Please design the fixed axle that carries a pair of track rollers, one on each side of a block under the frame.

From the middle of the block, each side has the same stack: block to 20 mm, a seal sleeve to 31, a bearing's inner ring to 46, a spacer to 61, a second ring to 76. The block is reamed to 25 mm and the rings have 25 mm bores. A 6 mm end washer closes each stack, held by an M10 × 25 countersunk bolt that must clamp everything against the block. An M10 set screw comes up through the middle of the block to stop the axle turning while those bolts are tightened.

A kerb can put 5 kN on one roller, 56 mm from the middle. In a skid the roller takes 1.6 kN upward at the same place and 2.2 kN outward, 83 mm below the axle. The outer rings turn; the axle doesn't. Annual need: 600.

The skid is the worst load: at the block's face it gives 2,200 × 83 + 1,600 × 36 = 240 N m, against 180 from the kerb. On a plain 25 mm section that is 157 MPa, which C45 carries without heat treatment. A plain bar also lets every piece slide on from its own end, so there are no shoulders.

It is turned to 24.98 mm. The inner rings stand still under the load, so they can have the easy fit.

The length is 149 mm. Each end stops 1.5 mm short of the second inner ring's outer face, so the end washer presses on the ring and not on the axle. Both ends are tapped M10, 22 mm deep, and drilled to 27. The holes end well outside the block, where the bending is greatest.

A flat 12 mm long, 10.5 mm from the axis, is milled at the middle for the set screw. The ends have 1 mm chamfers to start the bearings.

The model, in CadQuery:

```python
"""Road axle. The set screw on its flat holds it in the block while the end bolts are tightened."""

import cadquery as cq

LEAD_IN = 1
TUBE_W = 40
BLOCK_T = TUBE_W
SEAT_D = 25
AXLE_FIT = 0.02
SLEEVE_L = 11
B6205 = (52, 15, 33.6, 44)
ROAD_SPAN = 30  # between the ball rows: 2.5 kN across a laden rim puts 7.7 kN on a 6205, its static rating
ROAD_SEAT_FROM = BLOCK_T / 2 + SLEEVE_L
ROAD_SEAT_TO = ROAD_SEAT_FROM + ROAD_SPAN + B6205[1]
ROAD_AXLE_END = ROAD_SEAT_TO - 1.5
AXLE_BOLT = 10
AXLE_THREAD_L = 22
AXLE_DRILL = 8.5
AXLE_DRILL_L = 27
AXLE_FLAT = 10.5
AXLE_FLAT_L = 12

seat, end = (SEAT_D - AXLE_FIT) / 2, ROAD_AXLE_END
part = (
    cq.Workplane("XY")
    .circle(seat)
    .extrude(end, both=True)
    .faces("|Z")
    .edges()
    .chamfer(LEAD_IN)
)
for side in (">Z", "<Z"):
    part = part.faces(side).workplane().cboreHole(AXLE_DRILL, AXLE_BOLT, AXLE_THREAD_L, AXLE_DRILL_L)

flat = cq.Workplane("XY", origin=(0, -AXLE_FLAT - SEAT_D, 0)).box(
    SEAT_D, SEAT_D, AXLE_FLAT_L, centered=(True, False, True)
)

result = part.cut(flat)
```
